Needed: the permanent hinge pin of a bicycle chain, 14 million a year. It ties the two outer side plates of one link together, and the next link swings on it.

Distances are from the chain's middle plane, the same on both sides.
- Outer plates: from 3.07 to 4.27 mm, hardened, with 3.588 mm holes after coating. The pin must neither turn nor creep out.
- Swinging link: bores of 3.718 mm after coating, between 0.65 and 2.95 mm, straight for 1.9 mm of that.
- A rider must be able to drive the pin out endways with a hand tool, through those bores, without damaging them.
- Nothing may stand beyond 5.25 mm.
- Pull across the joint: 1.5 kN daily, 3 kN at a standing start, 8 kN without breaking.
- Oil, water and grit.

The pin is both a press fit and a bearing, so one plain ground diameter serves for both: 3.63 mm. That is 0.042 mm over the plate holes and 0.088 mm under the swinging bores. Daily pull presses it with 750/(3.63 × 1.9) = 109 MPa, in grit, so it is 16MnCr5, case hardened. It is cropped from wire, squared in a header and ground centreless, which a plain cylinder allows. In double shear, 8 kN gives 4000/10.3 = 390 MPa.

Grip alone might let it creep, so both ends are riveted over the plates once it is in the chain. The heads are 3.70 mm across: more than the plate holes, but still under the 3.718 mm bores that the pushed head must pass on the way out. Spreading the ends from 3.63 mm stretches their rims by 2%, at which a hard case cracks, so the ends are softened by induction after hardening and before riveting. The soft zone must end inside the outer plates, between 3.07 and 4.27 mm, so that the bearing stays hard. Each head stands 0.5 mm proud with a 0.25 mm rounded edge, so the pin ends 4.77 mm from the middle plane.

The model, in OpenSCAD:

```openscad
// Pin. Pressed into both outer plates, then riveted over them.

$fn = 96;

INNER_WIDTH = 3.5;  // 3.4 at least
PIN_HOLE = 3.6;
PIN_TIGHT = 0.03;
PIN_D = PIN_HOLE + PIN_TIGHT;
PLATE_T = 1.2;
SIDE_GAP = 0.12;  // between nested plates, each side
CRANK = PLATE_T + SIDE_GAP;
NARROW_WIDTH = INNER_WIDTH + 2 * PLATE_T;
OUTER_WIDTH = NARROW_WIDTH + 2 * CRANK;
HEAD_D = PIN_HOLE + 0.1;  // laps the plate hole, and passes the swinging bores when a chain tool pushes the pin out
HEAD_H = 0.5;
HEAD_EDGE = 0.25;

eps = 0.01;

module head() {
    translate([0, 0, OUTER_WIDTH / 2])
        rotate_extrude()
            polygon(concat(
                [[0, 0], [HEAD_D / 2, 0]],
                [for (a = [0 : 3.75 : 90])
                    [HEAD_D / 2 - HEAD_EDGE + HEAD_EDGE * cos(a),
                     HEAD_H - HEAD_EDGE + HEAD_EDGE * sin(a)]],
                [[0, HEAD_H]]
            ));
}

module pin() {
    union() {
        // runs into both heads by eps
        cylinder(h = OUTER_WIDTH + 2 * eps, d = PIN_D, center = true);
        head();
        mirror([0, 0, 1]) head();
    }
}

pin();
```
